Three idlers guide the flat belt of a balancing machine. Each turns on a fixed axle that can be shifted along a slot and clamped.

- Datum: the right face of the drive plate, which is 30 mm thick. The slot is 13 mm wide.
- Two 6002 ball bearings (bore 15 mm, inner ring 20.4 mm outside) lie from 24 to 33 mm and from 48 to 57 mm, with a loose spacer between their inner rings. The rings must be clamped endwise.
- The idler's body begins 20 mm from the plate and must turn freely.
- The belt's middle is at 48 mm; its two strands load the idler with up to 400 N.
- Behind the plate, a washer or slide up to 4 mm thick goes on the axle. A pedestal may come within 24 mm of the plate there.
- One person sets it with ordinary spanners from both sides.

Yearly need: 360, three to a machine. Air is dusty.

An axle that cantilevers from a slot depends on a broad seat and a firm clamp.

- **Collar:** 32 mm across, so it bears on both sides of the 13 mm slot. It ends 2 mm short of the idler. Two flats, 27 mm apart, take a spanner while the nut is tightened.
- **Stud:** M12, reaching 17 mm behind the plate. That holds a 4 mm slide and a 10.8 mm nut and stays 7 mm clear of the pedestal.
- **Shoulder:** 20 mm across, just under the inner ring's 20.4, so it cannot rub on the outer ring.
- **Bearing seat:** 15 mm, ending 0.3 mm inside the outer bearing. The washer under the M6 end screw therefore presses on the rings and not on the axle.
- **Strength:** the belt acts 24 mm from the shoulder: 400 x 24 = 9.6 N m, or 29 N/mm² in the 15 mm seat. At the plate it is 400 x 48 = 19.2 N m, which the clamp must hold: a slack M12 stud would bend at about 200 N/mm². Across the flats the collar stays seated from 19.2 / 0.0135 = 1.4 kN. Tightening the nut to 40 N m gives about 17 kN, which pulls the stud with 200 N/mm²; C45 yields at about 300.

All diameters share one axis, so it is turned from C45 bar; only the flats are milled. Blackening protects it.

The model, in FreeCAD:

```python
"""Idler axle. z = 0 is where the idler begins, 20 mm from the drive plate's right face; z points away from the plate."""

import math
import FreeCAD as App
import Part
from FreeCAD import Vector

DOWN = Vector(0, 0, -1)
BOTH = (-1, 1)
LEAD_IN = 0.5
BEARING_BORE = 15
BEARING_W = 9
AXLE_SHORT = 0.3  # an axle ends inside its bearing, so that the washer clamps the rings
PLATE_X = 110
PLATE_T = 30
PLATE_FACE = PLATE_X + PLATE_T
IDLER_X = 160
IDLER_RECESS = 4
IDLER_SPACER = 15
IDLER_TAIL = 17
AXLE_COLLAR = 32
AXLE_FLATS = 27
IDLER_SEAT = IDLER_RECESS + 2 * BEARING_W + IDLER_SPACER
PITCH = {3: 0.5, 4: 0.7, 5: 0.8, 6: 1, 8: 1.25, 10: 1.5, 12: 1.75, 14: 2, 16: 2}
TAP_DRILL = {3: 2.5, 4: 3.3, 5: 4.2, 6: 5, 8: 6.8, 10: 8.5, 12: 10.2, 14: 12, 16: 14}
AXLE_THREAD = 13


def line(points):
    """The edges through (radius, z) points."""
    return Part.makePolygon([Vector(0, r, z) for r, z in points]).Edges


def tapped(shape, m, point, way, depth):
    """A blind thread, drilled three pitches deeper."""
    shape = shape.cut(Part.makeCylinder(TAP_DRILL[m] / 2, depth + 3 * PITCH[m], point, way))
    return shape.cut(Part.makeCylinder(m / 2, depth, point, way))


r, seat, collar, end = BEARING_BORE / 2, PLATE_FACE - IDLER_X, AXLE_COLLAR / 2, IDLER_SEAT - AXLE_SHORT
tail = seat - PLATE_T - IDLER_TAIL

# the profile stands in the YZ plane, so that the seam of the collar falls on a flat
lower = line([(0, tail), (4.8, tail), (6, tail + 1.2), (6, seat), (collar, seat), (collar, -3), (collar - 1, -2), (11, -2)])
c = math.sqrt(0.5)
corner = Part.Arc(Vector(0, 11, -2), Vector(0, 11 - c, -1 - c), Vector(0, 10, -1)).toShape()
upper = line([(10, -1), (10, IDLER_RECESS), (r, IDLER_RECESS), (r, end - 1), (r - LEAD_IN, end), (0, end), (0, tail)])
profile = Part.Face(Part.Wire(lower + [corner] + upper))
axle = profile.revolve(Vector(0, 0, 0), Vector(0, 0, 1), 360)

for j in BOTH:  # flats for a spanner
    y = AXLE_FLATS / 2 if j > 0 else -AXLE_FLATS / 2 - collar
    axle = axle.cut(Part.makeBox(2 * AXLE_COLLAR, collar, -seat, Vector(-AXLE_COLLAR, y, seat)))
axle = tapped(axle, 6, Vector(0, 0, end), DOWN, AXLE_THREAD)

result = axle
Part.show(result)
```
